- Cushions the piston of an electric cylinder if it overruns at full extension.
- Energy: about 135 J (estimate), from 1,200 kg at 125 mm/s plus the drive's turning parts.
- Home: a round seat in the aluminium head, 72 mm across and 5 mm deep, with a groove 72.9 mm across and 2 mm wide at its floor. A rod bush of 58 mm ends level with that floor.
- Piston: flat aluminium face, 79 mm across, which stops 16 mm from the seat's floor.
- A 50 mm chromed rod slides through; it must not be touched, even in a crash.
- Barrel bore around it: 80 mm.
- It must stay up by itself while the head is lowered on. Grease everywhere.
- 300 pieces a year.

Room to bulge matters as much as the material, because squeezed polyurethane has to go somewhere. The ring is TPU, 55 Shore D, turned from tube. The 62 mm bore leaves 6 mm to the rod, and the 71.9 mm outside leaves 4 mm to the barrel.

Its 16 mm length reaches from the seat's floor to where the piston must stop. 11 mm of that stands free of the seat, so a 7.2 mm squeeze is possible before the head's rim is reached. I estimate 135 J at about 42 kN. Over 1,041 mm² that is 40 MPa, to be proved by test.

The bore is this wide because the seat lets the upper part bulge only inwards. A 57 mm bore would make a stiffer ring, which takes the same energy in 6 mm, but it would close on the rod: going from 16 to 10 mm long, 1,508 mm² spreads to 2,413 mm², and the bore would have to shrink to 46 mm, 2 mm a side into the rod. With 62 mm, the ring goes from 16 to 8.8 mm long and its 1,041 mm² spreads to 1,893 mm². The bore then closes to about 52.7 mm, 1.3 mm a side clear of the rod. The test must show that gap too.

A bead at the upper end, 72.7 mm across and 1.8 mm high, is pushed through the 72 mm seat and snaps into the groove. The ring then holds itself during assembly, without glue or screws, and can be pulled out again.

The model, in CadQuery:

```python
"""Upper stop ring, drawn upside down: z = 0 is its upper end, on the seat's floor, and +z points down to the piston."""

import cadquery as cq

EDGE = 0.5  # chamfer on the ring's edges
STOP_D, STOP_L = 72, 16
UPPER_STOP_BORE = 62  # room to bulge inwards, clear of the 50 mm rod
STOP_PLAY = 0.1
BEAD = 0.7
BEAD_H = 1.8

d = STOP_D - STOP_PLAY
ring = (
    cq.Workplane("XY")
    .circle((STOP_D + BEAD) / 2)
    .extrude(BEAD_H)
    .faces(">Z")
    .workplane()
    .circle(d / 2)
    .extrude(STOP_L - BEAD_H)
    .faces(">Z")
    .workplane()
    .hole(UPPER_STOP_BORE)
    .faces("<Z or >Z")
    .edges()
    .chamfer(EDGE)
)

result = ring
```
